We need a cover for the back and two thirds of the top of a wire feeder that rides on a robot's elbow. The fitter takes it off to reach gas valve and leads. It mustn't be heavy: the robot's shoulder has no torque to spare.

Datum: the feeder tray's rear lower edge, at its front end.
- Tray: end walls 278 apart over their outsides, tops at 204, rear edges 4 in from the rear face; the rear lip is 24 high, with M4 threads 15 up, at 44 and 234 along.
- A partition behind the top has M4 threads 88.5 in from the rear face, in pairs 25 apart, centred at 64 and 214 along. The lid's two hinges sit on the outside there and share those screws.
- The lid's edge starts 101.5 in from the rear face.

Spatter and dust fall on it. Annual quantity is 400.

One bend does the job: a wall up the back and a roof over two thirds of the top. It is laser cut from 2 mm 5052-H32, which bends without cracking. The sheet weighs about 0.45 kg; steel would weigh 1.3.

The wall is 202 mm high and laps outside the tray's lip, so that falling dust runs off outside. The roof rests on both end walls, flush with them over the full 278 mm, and ends 1 mm short of the lid.

The end walls stop 4 mm short of the hood's wall. Bare sheet would leave a slit that wide up each rear corner, where dust and spatter get in when the elbow tilts. So a strip of self-adhesive silicone foam, 5 mm wide and 6 thick, runs up the inside of the wall at each end, from its lower edge to the roof; the end walls' edges press it to 4. The tray's lip starts 6 mm in from each end, so the strip clears it.

Six 4.5 mm holes are all the fixing it needs. Two fix the wall to the lip. The other four lie under the hinges, so the hinge screws clamp the roof against the partition and the thin aluminium carries no thread and no hinge load alone. The drawback is that the lid's hinges must be unscrewed before the hood comes off.

The model, in CadQuery:

```python
"""Feeder hood. The brief's datum lies at x -84, y 53, z 100; along is +x, in from the rear face is -y, and up is +z."""

import cadquery as cq

CLEAR = {3: 3.4, 4: 4.5, 5: 5.5, 6: 6.6, 8: 9, 10: 11, 12: 13.5, 16: 18}
FEEDER_X, FEEDER_Y, FEEDER_Z, CASE_SHEET = (-84, 194), (-100, 55), (100, 306), 2
FEEDER_SPLIT = -48
HINGES_AT, HINGE_PITCH = (-20, 130), 25

HOOD_HOLES = [(x + end * HINGE_PITCH / 2, FEEDER_SPLIT + HINGE_PITCH / 2) for x in HINGES_AT for end in (1, -1)]
LIP_HOLES = [(x, FEEDER_Z[0] + 15) for x in (-40, 150)]


def make_feeder_hood():
    """The sheet alone. A strip of silicone foam, 5 wide and 6 thick, is stuck up the inside of the wall at each end."""
    rear, top = FEEDER_Y[1], FEEDER_Z[1]
    front, bottom = FEEDER_SPLIT + 0.5, FEEDER_Z[0] + 4
    inner_corner = (sum(FEEDER_X) / 2, rear - CASE_SHEET, top - CASE_SHEET)

    hood = (
        cq.Workplane("YZ", origin=(FEEDER_X[0], 0, 0))
        .polyline([
            (rear, bottom),
            (rear, top),
            (front, top),
            (front, top - CASE_SHEET),
            (rear - CASE_SHEET, top - CASE_SHEET),
            (rear - CASE_SHEET, bottom),
        ])
        .close()
        .extrude(FEEDER_X[1] - FEEDER_X[0])
        .edges("|X").edges(">Y and >Z").fillet(2 * CASE_SHEET)
        .edges("|X").edges(cq.selectors.NearestToPointSelector(inner_corner)).fillet(CASE_SHEET)
    )

    hinge_holes = (
        cq.Workplane("XY", origin=(0, 0, top))
        .pushPoints(HOOD_HOLES)
        .circle(CLEAR[4] / 2)
        .extrude(-CASE_SHEET)
    )
    lip_holes = (
        cq.Workplane("XZ", origin=(0, rear, 0))
        .pushPoints(LIP_HOLES)
        .circle(CLEAR[4] / 2)
        .extrude(CASE_SHEET)
    )
    return hood.cut(hinge_holes).cut(lip_holes)


result = make_feeder_hood()
```
